This deck carries a robot's electronics and passes the upper body's weight down to the chassis. Datum: its centre, x rearward, mm.
- Posts below, M8: (±95, ±108). Posts above, M8: (±70, ±85); each front one presses with up to 450 N.
- Main board 110 × 146 at (72, 0), on M3 standoffs at (22 and 122, ±68), (43, 0), (101, 0).
- Two motor drivers 96 × 61 at (-100, ±38), M4 86 apart along x.
- Two modules 64 × 34 at (0, ±110), M4 56 apart along x.
- Breaker 30 × 48 at (136, -98), M4 39 apart along y.
- Two M12 × 1.5 cable glands at (-22, ±38); three 4 mm sensor cables going down at x -8 to -6, y -7 to 7.
- Water may drip past at y ±143.
- Surrounding skirt: inside radius 245.
- 200 a year.

The upper posts stand 34 mm inboard of the lower ones, so the deck is a step in the load path and has to be checked in bending. 450 N × 34 mm is 15 N m. Over a 60 mm strip of 4.76 mm plate, less a 9 mm hole, that gives 79 MPa, under a third of the yield of 6061-T6.

The same thickness holds M4 threads over more than their diameter. Drivers, modules and breaker therefore screw straight into the deck, with no nuts to hold from below. The glands get three turns of thread, enough to grip a cable.

The outline is 320 × 264 mm with 40 mm corners. The length takes in the drivers in front and the breaker behind. The half width of 132 covers the modules and stays 11 mm inside the drip line. It is laser-cut flat, then drilled and tapped.

The model, in CadQuery:

```python
"""Middle deck."""

import cadquery as cq

PLATE_T = 4.76
CLEAR = {3: 3.4, 4: 4.5, 5: 5.5, 6: 6.6, 8: 9}
LOW_PILLARS = (190, 216)
HIGH_PILLARS = (140, 170)
DECK, DECK_WAY, GLAND_X = (320, 264, 40), (-18, 0, 44), -22
DRIVER_AT = (-100, 38)
DRIVER_PITCH = 86
MODULE_AT = (0, 110)
MODULE_PITCH = 56
BREAKER_AT = (136, -98)
BREAKER_PITCH = 39
BOARD_X = 72
BOARD_PITCH = (100, 136)
BOARD_MID = 29


def grid(dx, dy, x=0, y=0):
    return [(x + i * dx / 2, y + j * dy / 2) for i in (-1, 1) for j in (-1, 1)]


GLANDS = [(GLAND_X, side * DRIVER_AT[1]) for side in (-1, 1)]
DRIVER_BOLTS = [(DRIVER_AT[0] + way * DRIVER_PITCH / 2, side * DRIVER_AT[1]) for side in (-1, 1) for way in (-1, 1)]
MODULE_BOLTS = [(MODULE_AT[0] + way * MODULE_PITCH / 2, side * MODULE_AT[1]) for side in (-1, 1) for way in (-1, 1)]
BREAKER_BOLTS = [(BREAKER_AT[0], BREAKER_AT[1] + way * BREAKER_PITCH / 2) for way in (-1, 1)]
BOARD_MOUNTS = [*grid(*BOARD_PITCH), (-BOARD_MID, 0), (BOARD_MID, 0)]
BOARD_BOLTS = [(BOARD_X + x, y) for x, y in BOARD_MOUNTS]
DECK_TAPS = {4: DRIVER_BOLTS + MODULE_BOLTS + BREAKER_BOLTS, 12: GLANDS}


deck = (
    cq.Workplane("XY")
    .box(DECK[0], DECK[1], PLATE_T, centered=(True, True, False))
    .edges("|Z")
    .fillet(DECK[2])
    .faces(">Z")
    .workplane(origin=(0, 0, PLATE_T))
    .pushPoints([DECK_WAY[:2]])
    .hole(DECK_WAY[2])
    .pushPoints(grid(*LOW_PILLARS) + grid(*HIGH_PILLARS))
    .hole(CLEAR[8])
    .pushPoints(BOARD_BOLTS)
    .hole(CLEAR[3])
)
for d, points in DECK_TAPS.items():
    deck = deck.pushPoints(points).hole(d)

result = deck
```
